- Backs two cable sockets under the thin deck of a rental survey boat, where plugs get knocked and cables tugged.
- Datum: centre of a raised pad in the deck, x aft.
- The deck is formed ASA, 2 mm thick. The hollow under the pad is flat, 84.9 x 30.9 mm with rounded corners, and 2.5 mm deep.
- Pump socket at x = +26: 21 mm thread, nut 25 mm across flats. Its plug stands 67 mm over the deck.
- Spare socket at x = -10: 16 mm thread, nut 19 mm across flats.
- Both nuts tighten against this part.
- Damp, sometimes salty air.
- Needed: 100 a year.

A plug 67 mm tall is a long lever on 2 mm of plastic. The doubler spreads that load over the whole pad, and gives the nuts a face that does not creep as plastic would.

Laser-cut 5052 sheet, anodised against the damp, does this. It is 83 x 29 mm, which leaves about 1 mm all round in the hollow for placing and adhesive. At 2.28 mm thick it nearly fills the 2.5 mm depth.

The larger nut measures 25 / cos 30° = 28.9 mm over its corners, so it just lies on the 29 mm width. The holes are 21.4 and 16.4 mm, 0.4 over the threads. Between them 17 mm of metal remain; beside the larger hole the narrowest strip is 3.8 mm. The ends are rounded by 12.5 mm to follow the hollow.

CAD program (CadQuery, mm):

```python
"""Port doubler."""

import cadquery as cq

DECK_Z = 265
PAD_X = 913
PAD_Y = 204
PAD_L = 86
PAD_W = 32
PAD_H = 2.5
PAD_Z = DECK_Z + PAD_H
PUMP_SOCKETS = [(939, side * PAD_Y, PAD_Z, 21.4) for side in (-1, 1)]
SPARE_SOCKETS = [(903, -PAD_Y, PAD_Z, 16.4), (792, 216, DECK_Z, 16.4)]
DOUBLER_T = 2.28


def pad_doubler(*fittings):
    plate = (
        cq.Workplane("XY")
        .box(PAD_L - 3, PAD_W - 3, DOUBLER_T, centered=(True, True, False))
        .edges("|Z")
        .fillet(12.5)
    )
    for x, _, _, hole in fittings:
        plate = plate.faces(">Z").workplane(origin=(x - PAD_X, 0, 0)).hole(hole)
    return plate


result = pad_doubler(PUMP_SOCKETS[0], SPARE_SOCKETS[0])
```
